A hollow reducer shaft in a robot's elbow, 38 mm outside and 29 mm inside, is driven by a 9 mm wide HTD 5M belt through a 36-tooth pulley, at 2100 rpm and up to 3.6 N m. The shaft's end face has four M3 threads on a 33.5 mm circle; measured from that face toward the reducer, the belt runs from 2.3 to 11.3 mm and there is 15 mm of room, 68 mm across. A cable sleeve of 27 mm passes through the middle and must not be touched, the other pulley guides the belt, and 400 are made a year.

There is no room for a key in a shaft wall of 4.5 mm, so the pulley is a cap: a 38 mm recess, 13 mm deep, centres it on the shaft, and a 3 mm web is screwed to the end face. At peak torque each of the four M3 screws carries 3600 / 16.75 / 4 = 54 N.

The web's bore is 28 mm, which clears the cable sleeve by 0.5 mm all round and still leaves metal under the screws.

The teeth are 12 mm long and 56.16 mm across, so the belt has over 1 mm to wander on each side. It needs no rims here. Behind the teeth the body drops to 50 mm, below the groove floors, so the cutter runs out freely.

Turned 6061 is light for a part at motor-side speed. The grooves and holes are milled.

CAD program (build123d, mm):

```python
"""Large pulley. z = 0 is the web's outer face, and z runs toward the reducer; the shaft's end face lies at z = 3."""

import math
from collections import namedtuple
from build123d import *

Cut = namedtuple("Cut", "kind name plane spots size depth head sink lead through jig", defaults=(0, 0, 0, 0, False, False))
Round = namedtuple("Round", "outside inside")  # steps of (diameter, length) along the axis
PITCH = {3: 0.5, 4: 0.7, 5: 0.8, 6: 1, 8: 1.25, 10: 1.5, 32: 1.5}
CLEAR = {3: 3.4, 4: 4.5, 5: 5.5, 6: 6.6, 8: 9, 10: 11, 16: 17.5}
COUNTERBORE = {3: 6.5, 4: 8, 5: 10, 6: 11, 8: 14, 10: 18, 16: 32}
STOCK = 3
LEAD = 0.5


def up(z, x=0, y=0): return Plane((x, y, z), (1, 0, 0), (0, 0, 1))


def down(z, x=0, y=0): return Plane((x, y, z), (1, 0, 0), (0, 0, -1))


def polar(r, angle): return r * math.cos(math.radians(angle)), r * math.sin(math.radians(angle))


def circle(d, count, start=None): return [polar(d / 2, (180 / count if start is None else start) + 360 * k / count) for k in range(count)]


def bolted(name, plane, spots, m, depth, sink=0): return Cut("hole", name, plane, spots, CLEAR[m], depth, COUNTERBORE[m] if sink else 0, sink, through=True)


BELT_PITCH = 5
BELT_LINE = 0.57
SMALL_TEETH = 24
LARGE_TEETH = 36
GROOVE = 3.2
GROOVE_DEPTH = 2.2
J4_SHAFT = 38
J4_SHAFT_BOLTS = circle(33.5, 4)
SMALL_D, LARGE_D = (round(n * BELT_PITCH / math.pi - 2 * BELT_LINE, 2) for n in (SMALL_TEETH, LARGE_TEETH))
LARGE_L = 16
LARGE_WIDTH = 12
LARGE_PULLEY = Round([(50, LARGE_L - LARGE_WIDTH), (LARGE_D, LARGE_WIDTH)], [(28, 3), (J4_SHAFT, LARGE_L - 3)])
LARGE_PULLEY_CUTS = dict(bolts=bolted("screws", down(0), J4_SHAFT_BOLTS, 3, 3))


def tangents(corners):
    """For each corner: where its arc begins, the heading there, and where it ends."""
    normals = []
    for (u0, v0, r0), (u1, v1, r1) in zip(corners, corners[1:] + corners[:1]):
        turn = math.atan2(v1 - v0, u1 - u0) - math.acos((r0 - r1) / math.hypot(u1 - u0, v1 - v0))
        normals.append((math.cos(turn), math.sin(turn)))
    return [((u + r * a[0], v + r * a[1]), (-a[1], a[0]), (u + r * b[0], v + r * b[1])) for (u, v, r), a, b in zip(corners, normals[-1:] + normals, normals)]


def outline(corners, plane=Plane.XY):
    arcs = tangents(corners)
    with BuildSketch() as sketch:
        with BuildLine():
            for (start, heading, end), following in zip(arcs, arcs[1:] + arcs[:1]):
                TangentArc(start, end, tangent=heading)
                Line(end, following[0])
        make_face()
    return plane * sketch.face()


def prism(plane, corners, height, edge=0):
    with BuildPart() as part:
        extrude(outline(corners, plane), height, dir=plane.z_dir)
        if edge:
            ends = part.faces().sort_by(Axis(plane.origin, plane.z_dir))
            fillet(ends[0].edges() + ends[-1].edges(), edge)
    return part.part


def spun(points, plane=Plane.XY):
    """A body of revolution about the plane's normal, through (radius, height); a list among the points is a smooth curve."""
    runs = [p if isinstance(p, list) else [p] for p in points]
    with BuildPart() as part:
        with BuildSketch(Plane(plane.origin, plane.x_dir, -plane.y_dir)):
            with BuildLine():
                for run, following in zip(runs, runs[1:] + runs[:1]):
                    if len(run) > 1:
                        Spline(*run)
                    if run[-1] != following[0]:
                        Line(run[-1], following[0])
            make_face()
        revolve(axis=Axis(plane.origin, plane.z_dir))
    return part.part


def contour(steps, side):
    """(radius, z) along the outside (side 1) or the bore (side -1) of a turned piece, with a lead-in on every proud corner."""
    points, z = [], 0
    for k, (d, length) in enumerate(steps):
        proud = [not 0 <= n < len(steps) or side * (d - steps[n][0]) > 0 for n in (k - 1, k + 1)]
        points += [(d / 2 - side * LEAD, z), (d / 2, z + LEAD)] if proud[0] else [(d / 2, z)]
        z += length
        points += [(d / 2, z - LEAD), (d / 2 - side * LEAD, z)] if proud[1] else [(d / 2, z)]
    return points


def turned(sizes):
    return spun(contour(sizes.outside, 1) + contour(sizes.inside, -1)[::-1])


def pilot_drill(cut):
    """Diameter and full depth of the drill that starts a hole."""
    if cut.kind == "tap":
        return round(cut.size - PITCH[cut.size] + 0.001, 1), cut.depth + (0.5 if cut.through else 2 * PITCH[cut.size])
    return (round(cut.size - 0.2, 1), cut.depth + 1) if cut.kind == "ream" else (cut.size, cut.depth + 0.5 * cut.through)


def cutter(cut):
    """The metal that one feature takes away, about its mouth."""
    over = 3 * STOCK
    if cut.kind == "face":
        u0, v0, u1, v1 = cut.size
        return Solid.make_box(u1 - u0, v1 - v0, over, Plane((u0, v0, 0)))
    if cut.kind == "pocket":
        return prism(up(-cut.depth), cut.size, cut.depth + 1)
    r = cut.size / 2
    if cut.kind == "seat":
        return spun([(0, -cut.depth), (r, -cut.depth), (r, -cut.lead), (r + cut.lead, 0), (r + cut.lead, 1), (0, 1)])
    if cut.kind == "spigot":
        return spun([(r, -cut.depth), (cut.head / 2, -cut.depth), (cut.head / 2, 1), (r - cut.lead - 1, 1), (r, -cut.lead)])
    d, depth = pilot_drill(cut)
    full = depth if cut.through or (cut.jig and cut.kind == "ream") else cut.depth
    mouth = [(r, -cut.sink), (cut.head / 2, -cut.sink), (cut.head / 2, 2)] if cut.head else [(r, 2)]
    return spun([(0, -depth - (0.3 if cut.jig else 0.18) * d), (d / 2, -depth), (d / 2, -full), (r, -full), *mouth, (0, 2)])


def machine(cuts):
    """Cuts the features, in turn, from the part that is being built."""
    for cut in cuts.values():
        tool = cutter(cut)
        with Locations(cut.plane), Locations(*cut.spots):
            add(tool, mode=Mode.SUBTRACT)


def pulley_grooves(d, teeth, floor):
    with BuildSketch(up(floor)) as sketch:
        with PolarLocations(d / 2 - GROOVE_DEPTH + GROOVE, teeth):
            SlotOverall(2 * GROOVE, GROOVE)
    return sketch.sketch


with BuildPart() as part:
    add(turned(LARGE_PULLEY))
    extrude(pulley_grooves(LARGE_D, LARGE_TEETH, 0), LARGE_L, mode=Mode.SUBTRACT)
    machine(LARGE_PULLEY_CUTS)

result = part.part
```
